A cover is wanted for the pivot nut of hedge shears, to keep most of the sap and dirt off it and stop twigs catching. It stands on a flat lever face, the datum for heights. Under it are a steel washer with a 17 mm rim between 1.6 and 2.4 mm, whose underside slopes in at 45 degrees to a 15.6 mm foot; disc springs 16 mm across up to 4.6 mm; a 13 mm hexagon nut, 15 mm over its corners, up to 10.1 mm, with a round collar up to 12.6 mm; and the bolt's end at 14 mm.

Owners remove it to adjust the pivot, so it must push on by hand, prise off and survive many refits without tools of its own. It sees sun, rain and knocks. Volume is 20,000 a year.

The cap has to stretch over the washer's rim again and again, so it is injection moulded in LDPE, which is soft and tough.

The skirt's bore is 17.1 mm, and a bead inside narrows it to 16.4 mm. Passing the 17 mm rim stretches the bead by 0.6 mm, under 4 percent, and it then sits beneath the rim with a 0.3 mm catch. Its upper flank slopes at 45 degrees, so it strips off the mould core and can be prised off the washer. The price is a modest hold, to be tested by pulling.

The outside tapers from 19.5 to 17.5 mm over a height of 16.5 mm, and the inside tapers with it, for draft and a fairly even wall of 1 to 1.3 mm. The ceiling is at 14.4 mm, 0.4 mm above the bolt's end, and the nut's corners clear the wall by about as much. The top has a shallow dish.

The model, in FreeCAD:

```python
"""Cap."""

import FreeCAD as App
import Part
from FreeCAD import Vector

WASHER_T = 2.4
RIM_D, RIM_T = 17, 0.8  # of the thrust washer; the cap snaps under it
CAP_D, CAP_TOP_D, CAP_H, CAP_WALL = 19.5, 17.5, 16.5, 1.3
DISH_D, DISH_DEPTH = 12.5, 0.8
CAP_PLAY, BEAD_CATCH, BEAD_LAND = 0.05, 0.3, 0.3  # the skirt stretches as its bead passes the rim


def round_edge(body, edge_radius, fillet_radius):
    """Fillet the circular edge that has the given radius."""
    edges = [e for e in body.Edges
             if isinstance(e.Curve, Part.Circle) and abs(e.Curve.Radius - edge_radius) < 1e-3]
    return body.makeFillet(fillet_radius, edges)


skirt, bead = RIM_D / 2 + CAP_PLAY, RIM_D / 2 - BEAD_CATCH
crest, ceiling = WASHER_T - RIM_T - BEAD_CATCH, CAP_H - DISH_DEPTH - CAP_WALL
ceiling_r = CAP_TOP_D / 2 - CAP_WALL + 0.1
outside = [(CAP_D / 2, 0), (CAP_TOP_D / 2, CAP_H), (DISH_D / 2, CAP_H),
           (DISH_D / 2 - DISH_DEPTH, CAP_H - DISH_DEPTH), (0, CAP_H - DISH_DEPTH)]
inside = [(0, ceiling), (ceiling_r, ceiling), (skirt, WASHER_T),
          (skirt, crest + skirt - bead), (bead, crest), (bead, crest - BEAD_LAND), (skirt + CAP_PLAY, 0)]

profile = Part.makePolygon([Vector(r, 0, z) for r, z in outside + inside + outside[:1]])
cap = Part.Face(profile).revolve(Vector(0, 0, 0), Vector(0, 0, 1), 360)
cap = round_edge(cap, CAP_TOP_D / 2, 1.5)
cap = round_edge(cap, DISH_D / 2, 1)
cap = round_edge(cap, DISH_D / 2 - DISH_DEPTH, 1)
cap = round_edge(cap, ceiling_r, 0.6)

result = cap
Part.show(result)
```
